An open ring is wanted to keep the leg link of a walking assist beside the calf, 29 mm below another ring that has the strap. The calf measures 340 to 400 mm round at the strap, and it enters from the inner side of the leg, often pushed in by someone with weak hands. The ring sits on a flat block with two M3 threads 11 mm apart, under a clamp plate of 20 × 12 mm on the calf side. If the leg is forced sideways, up to 18 N acts at the calf. Skin, sweat and washing are daily matters, and 200 rings are needed each year.

The ring has to spring open easily and come back, against bare skin, without a mould. Acetal strip of 10 × 4 mm, bent hot round a form, does this.

A flat of 20 mm matches the clamp plate, so the screws hold the strip where it doesn't bend. It has two 3.4 mm holes. From there each arm turns 125° at 50 mm outside radius, which makes the ring 120 mm across. The mouth is 85 mm wide. The ends flare outward and have rounded corners, so the calf wedges them apart instead of catching on them.

About 4 N at each arm opens the mouth by some 20 mm. At the root that is 4 N × 87 mm / 27 mm³ = 13 MPa, a fifth of the yield. The ring only guides the leg; the strap above it has to keep the calf in.

CAD program (FreeCAD, mm):

```python
"""Lower hoop."""

import math
import FreeCAD as App
import Part
from FreeCAD import Vector

CLEARANCE = {3: 3.4, 4: 4.5, 5: 5.5}
HOOP_W = 10
HOOP_T = 4
HOOP_FLAT = 20
HOOP_SCREW_SPAN = 11
LOWER_HOOP_R = 50
HOOP_WRAP, HOOP_FLARE, HOOP_END, HOOP_TIP_R = 125, (-50, 12), 12, 3  # a mouth of 85 mm with flared ends, for calves of 340 to 400 round


def sin(angle):
    return math.sin(math.radians(angle))


def cos(angle):
    return math.cos(math.radians(angle))


def is_bend(step):
    return isinstance(step, tuple)


def walk(pose, steps):
    """Where a run ends. A pose is x, y and a heading."""
    x, y, heading = pose
    for step in steps:
        turn = step[0] if is_bend(step) else 0
        chord = 2 * step[1] * sin(abs(turn) / 2) if is_bend(step) else step
        x, y, heading = x + chord * cos(heading + turn / 2), y + chord * sin(heading + turn / 2), heading + turn
    return x, y, heading


def aside(pose, out):
    x, y, heading = pose
    return x + out * sin(heading), y - out * cos(heading), heading


def widened(steps, out):
    """The run that lies further to the right, which on the ring is outward."""
    return [(step[0], step[1] + (out if step[0] > 0 else -out)) if is_bend(step) else step for step in steps]


def backward(steps):
    return [(-step[0], step[1]) if is_bend(step) else step for step in reversed(steps)]


def lane(pose, before, after, out=0):
    """The middle line of a strip, as its start and its run, from what lies before and after a known pose."""
    x, y, heading = walk((pose[0], pose[1], pose[2] + 180), backward(before))
    return aside((x, y, heading - 180), out), widened(before + after, out)


def point(pose):
    return Vector(pose[0], pose[1], 0)


def strip_section(start, steps, thickness):
    sides = []
    for out in (-thickness / 2, thickness / 2):
        pose = aside(start, out)
        side = []
        for step in widened(steps, out):
            end = walk(pose, [step])
            if is_bend(step):
                middle = walk(pose, [(step[0] / 2, step[1])])
                side.append(Part.Arc(point(pose), point(middle), point(end)).toShape())
            else:
                side.append(Part.LineSegment(point(pose), point(end)).toShape())
            pose = end
        sides.append(side)
    first_end, last_end = [
        Part.LineSegment(point(aside(end, -thickness / 2)), point(aside(end, thickness / 2))).toShape()
        for end in (start, walk(start, steps))
    ]
    return Part.Face(Part.Wire(sides[0] + [last_end] + sides[1][::-1] + [first_end]))


def strip(middle, thickness, width):
    section = strip_section(*middle, thickness).translated(Vector(0, 0, -width / 2))
    return section.extrude(Vector(0, 0, width)).removeSplitter()


def hoop_half(radius):
    return [HOOP_FLAT / 2, (HOOP_WRAP, radius), HOOP_T, HOOP_FLARE, HOOP_END]


def hoop_lane(radius):
    return lane((0, 0, 0), hoop_half(radius)[::-1], hoop_half(radius), -HOOP_T / 2)


HOOP_SCREW_PLACES = [Vector(side * HOOP_SCREW_SPAN / 2, -1, 0) for side in (-1, 1)]
radius = LOWER_HOOP_R

part = strip(hoop_lane(radius), HOOP_T, HOOP_W)
tips = sorted(part.Faces, key=lambda face: face.CenterOfMass.y)[-2:]
part = part.makeFillet(HOOP_TIP_R, [edge for tip in tips for edge in tip.Edges if abs(edge.Length - HOOP_T) < 0.001])
for place in HOOP_SCREW_PLACES:
    part = part.cut(Part.makeCylinder(CLEARANCE[3] / 2, HOOP_T + 2, place, Vector(0, 1, 0)))

result = part
Part.show(result)
```
